This robot has no hands. Each forearm ends in a soft tip on which it leans and pushes itself up from the floor.

Needs:
- Fits over the forearm's stub: 30 mm across and 67 mm long from a collar 42 mm across. The stub's last 6 mm taper to 22 mm.
- Held also by two 2.9 × 9.5 mm tapping screws, with heads 5.5 mm across and 2.4 mm high, on opposite sides of the stub, 10 mm from the collar. They must not scratch a floor.
- Touches the floor at many arm angles, and should grip and behave alike at all of them.
- Takes 300 N, the robot's whole weight on one arm, and the blows of falls.
- 400 a year.

Leaning at any angle calls for a ball, and grip and cushioning call for rubber. It is pressed in a split mould round a core that leaves the socket.

The ball is 58 mm across, centred 49 mm from the collar. That puts 14 mm of rubber beside the stub and about 11 mm over the middle of its end. Over the 22 mm rim of that end only 29 - 21.3 = 7.7 mm is left, so the tip is hardest when it leans about 31° off the forearm's axis. It does not behave alike at all angles, and misses that need as drawn. The forearm's stub must end in a dome of 15 mm radius about the ball's centre, 64 mm from the collar, and the socket must follow it. That leaves 29 - 15 = 14 mm of rubber from the side right round to the end. With 300 N on the end, the stub presses on the rubber with 300 / 707 mm² = 0.42 MPa.

Behind the ball the outside draws in to a neck 39 mm across, then widens to meet the 42 mm collar flush. The neck still has about 4.5 mm of wall.

The socket is 30.1 mm across, for adhesive. At each screw a hole leaves about 2.5 mm of rubber under the head. The recess above it sinks the head to about the surface of the neck, which itself lies 9 mm inside the ball's radius and so stays off a flat floor when the ball bears on it.

The model, in build123d:

```python
"""Ball tip. The forearm's axis is y, pointing to the tip's end; the collar is at y = 166."""

import math
from dataclasses import dataclass
from build123d import *

BALL_Y = 215
BALL_D = 58
BOND = 0.05  # play of bonded seats
TAPPING = "TAPPING"
WRIST_Y = 166
STUB_D = 30
CUT = Mode.SUBTRACT
WAYS = {"+x": (1, 0, 0), "-x": (-1, 0, 0), "+y": (0, 1, 0), "-y": (0, -1, 0), "+z": (0, 0, 1), "-z": (0, 0, -1)}


def at(x, y, z, up="+z", toward=None):
    """A place whose z points up and whose x points toward."""
    return Plane((x, y, z), x_dir=WAYS[toward or ("+y" if up[1] == "x" else "+x")], z_dir=WAYS[up]).location


def polar(r, angle, centre=(0, 0)):
    return centre[0] + r * math.cos(math.radians(angle)), centre[1] + r * math.sin(math.radians(angle))


def outline(*corners):
    """A sketch through corners (u, v) or (u, v, radius)."""
    points = [c[:2] for c in corners]
    anticlockwise = sum(a[0] * b[1] - b[0] * a[1] for a, b in zip(points, points[1:] + points[:1])) > 0
    with BuildSketch(mode=Mode.PRIVATE) as sketch:
        Polygon(*(points if anticlockwise else points[::-1]), align=None)
        for u, v, radius in (c for c in corners if len(c) == 3 and c[2]):
            fillet(sketch.vertices().sort_by_distance((u, v, 0))[0], radius)
    return sketch.sketch


def chamfered(profile):
    """Corners (diameter, z) or (diameter, z, chamfer) of a turned section, as points (radius, z)."""
    points, plain = [], [Vector(p[0] / 2, p[1]) for p in profile]
    for k, p in enumerate(profile):
        sides = [plain[k] + (plain[j % len(plain)] - plain[k]).normalized() * p[2] for j in (k - 1, k + 1)] if len(p) == 3 else [plain[k]]
        points += [(s.X, s.Y) for s in sides]
    return points


def spun(profile):
    with BuildPart(mode=Mode.PRIVATE) as part:
        revolve(Plane.XZ * outline(*chamfered(profile)), Axis.Z)
    return part.part


def turn(profile, places=(Location(),), mode=Mode.ADD):
    """Revolves a section about the z of each place."""
    solid = spun(profile)
    with Locations(*places):
        add(solid, mode=mode)


@dataclass
class Screws:
    """A set of like screws. Each place is the seat of a head; grip is the way from there to the tapped piece."""

    kind: str
    d: float
    length: float
    grip: float
    places: list

    @property
    def size(self):
        return f"{'' if self.kind == TAPPING else 'M'}{self.d}x{self.length}"


TIP_SCREWS = Screws(TAPPING, 2.9, 9.5, 2.5, [at(0, WRIST_Y + 10, side * (STUB_D / 2 + 2.5), up) for side, up in ((1, "+z"), (-1, "-z"))])
ARM_AXIS = at(0, 0, 0, "+y")
STUB = [(0, WRIST_Y), (STUB_D + 2 * BOND, WRIST_Y), (STUB_D + 2 * BOND, BALL_Y + 12), (STUB_D - 8, BALL_Y + 18.2), (0, BALL_Y + 18.2)]  # the ball's socket

r = BALL_D / 2
neck = polar(r, -42, (0, BALL_Y))
with BuildPart() as tip:
    with BuildSketch():
        with BuildLine():
            ThreePointArc((0, BALL_Y + r), (r, BALL_Y), neck)
            Spline(neck, (19.5, 186), (20, 175), (21, WRIST_Y))
            Polyline((21, WRIST_Y), (0, WRIST_Y), (0, BALL_Y + r))
        make_face()
    revolve(axis=Axis.Y)
    turn(STUB, [ARM_AXIS], CUT)
    turn([(0, -4), (3.3, -4), (3.5, 0), (6, 0), (6.3, 5), (0, 5)], TIP_SCREWS.places, CUT)

result = tip.part
```
